Cables rise through the middle of a robot's turning base, inside a hollow drive shaft that spins at up to 3,190 rpm. A fixed sleeve must keep the two apart. Heights are from the top of the lower plate; mm.

- Lower plate: 4 thick, hole 27. The sleeve is held here, and is put in from above.
- Upper guide: steel, 2 thick, hole 27, underside at 96.1. It turns ±170° round the sleeve at up to 375°/s.
- Spinning shaft: bore 31, from 7.5 to 95.
- Cable bundle: 22.5 across, of cables and tubes 3 to 6.5 thick. It twists and rubs as the base turns, and its jackets must not be cut.
- No lubrication; it should come out for repairs.
- One per robot, 3,000 robots a year.

Acetal slides on steel and on cable jackets without grease, and it is springy enough for a snap fit. The part is a plain tube, so I turn it from tube stock, groove it and slit it.

The outside is 29 mm, 1 mm clear of the spinning shaft all round. The 24 mm bore leaves 1.5 mm on the bundle's diameter, and both its mouths are bevelled for the jackets.

Four slits, 2 mm wide and 18 long, make four fingers at the lower end. Each has a barb 0.4 mm proud of the plate's hole. A finger is a curved strip, whose inner corners lie about 3 mm from its neutral line. Bending it that far strains them by about 3 × 3 × 0.4 / 15² = 1.6 %, which acetal takes. The groove above the barbs is 4.3 mm long for the 4 mm plate.

The slits end 10.7 mm above the plate, 3.2 mm inside the spinning shaft. A 3 mm cable can slip out through a 4 mm slit and touch the shaft, but not through one of 2 mm. The bundle also twists across the slits' edges in the bore, and sharp ones can cut its jackets, so I round them to 0.3 mm.

At the top a 26.6 mm end runs in the guide with 0.4 mm of play. It reaches 100 mm, past the guide's upper face, while the shoulder at 95 mm stays 1.1 mm below the guide.

The part in build123d (millimetres):

```python
"""S sleeve. Keeps the harness off a reducer's fast input shaft; it snaps into the motor plate, and its far end runs in the guide."""

from collections import namedtuple
from build123d import *

UP = (Align.CENTER, Align.CENTER, Align.MIN)
LEAD_IN = 0.5
Motor = namedtuple("Motor", "stator brake encoder shaft shoulder reach key end_m plate rim outer_rim plug rated peak")
MOTOR_600 = Motor(88, 47, 26, 14, 10, 23, 5, 5, 4, 1.5, 2.5, 10, 1.91, 6.69)  # 6000 rpm
MOTOR_400 = Motor(66, 36, 24, 14, 10, 23, 5, 5, 4, 1.5, 2.5, 10, 1.27, 4.46)  # 6000 rpm
MOTOR_200 = Motor(42, 20, 14, 8, 8, 17, 3, 3, 3, 1, 2, 8, 0.637, 2.23)  # 6700 rpm
Belt = namedtuple("Belt", "pitch width back line face floor depth")
AT5, WIDE_AT5, AT3 = Belt(5, 10, 1.5, 0.6, 12, 2.7, 1.1), Belt(5, 16, 1.5, 0.6, 18, 2.7, 1.1), Belt(3, 6, 0.8, 0.2, 8.5, 1.65, 1)
Stage = namedtuple("Stage", "motor belt pinion wheel length rim")  # teeth of the two pulleys, length of the belt, diameter of the pinion's rims
STAGES = dict(S=Stage(MOTOR_400, WIDE_AT5, 20, 33, 225, 35), L=Stage(MOTOR_600, AT5, 28, 40, 465, 48), U=Stage(MOTOR_400, AT5, 20, 21, 580, 35),
              R=Stage(MOTOR_200, AT3, 30, 38, 201, 32), B=Stage(MOTOR_200, AT3, 30, 38, 501, 32), T=Stage(MOTOR_200, AT3, 30, 24, 351, 32))
SLEEVES = dict(S=(29, 27, 24, 95), R=(19, 18, 15, 94))  # outside, holes for its ends, bore, length between its shoulders
SLEEVE_END = 5
SLEEVE_PLAY = 0.4
BARB, BARB_LENGTH, SLIT_W, SLIT_DEPTH = 0.4, 3, 2, 18  # the four fingers that snap a sleeve into its motor plate; the slits are too narrow for a 3 mm cable
SLIT_ROUND = 0.3  # on the slits' edges in the bore, where the cables twist across them


def polygon(points):
    return Face(Wire.make_polygon(points))


def turned(profile, plane=Plane.XY, mode=Mode.ADD):
    """Revolves a profile of (radius, height) about the plane's normal."""
    revolve(plane * polygon([(r, 0, h) for r, h in profile]), Axis(plane.origin, plane.z_dir), mode=mode)


def chamfered(d, z, way, size=LEAD_IN):
    """Two points that break the end of a shaft at z; way is the direction in which the shaft runs on."""
    return [(d / 2 - size, z), (d / 2, z + way * size)][::way]


def sleeve_neck(axis):
    """Diameter and length of the groove that the motor plate lies in."""
    return SLEEVES[axis][1] - SLEEVE_PLAY, STAGES[axis].motor.plate + 0.3


def sleeve_outlines(axis):
    """Outside, before it is grooved, and inside; the shoulder that faces the motor plate lies on z = 0."""
    (d, hole, bore, length), (end, neck) = SLEEVES[axis], sleeve_neck(axis)
    low, high, barb = -neck - BARB_LENGTH, length + SLEEVE_END, hole / 2 + BARB
    outside = [(end / 2 - 0.2, low), (barb, -neck - 0.5), (barb, -1), (d / 2, -0.5), (d / 2, length), (end / 2, length), *chamfered(end, high, -1)]
    return outside, [(bore / 2 + 0.3, low), (bore / 2, low + 1), (bore / 2, high - 1), (bore / 2 + 0.3, high)]


axis = "S"

(outside, inside), (end, neck), d = sleeve_outlines(axis), sleeve_neck(axis), SLEEVES[axis][0]
with BuildPart() as part:
    turned(outside + inside[::-1])
    turned([(end / 2, -neck), (d / 2, -neck), (d / 2, 0), (end / 2, 0)], mode=Mode.SUBTRACT)
    with Locations((0, 0, outside[0][1])), PolarLocations(0, 2, start_angle=45, angular_range=180):  # clear of the turned faces' seam at +x
        Box(d + 2, SLIT_W, SLIT_DEPTH, align=UP, mode=Mode.SUBTRACT)
    in_bore = lambda p: Vector(p.X, p.Y).length < inside[0][0]
    at_slit = lambda p: abs(abs(p.X) - abs(p.Y)) < 0.75 * SLIT_W
    fillet([e for e in part.edges() if in_bore(e @ 0.5) and at_slit(e @ 0.5)], SLIT_ROUND)

result = part.part
```
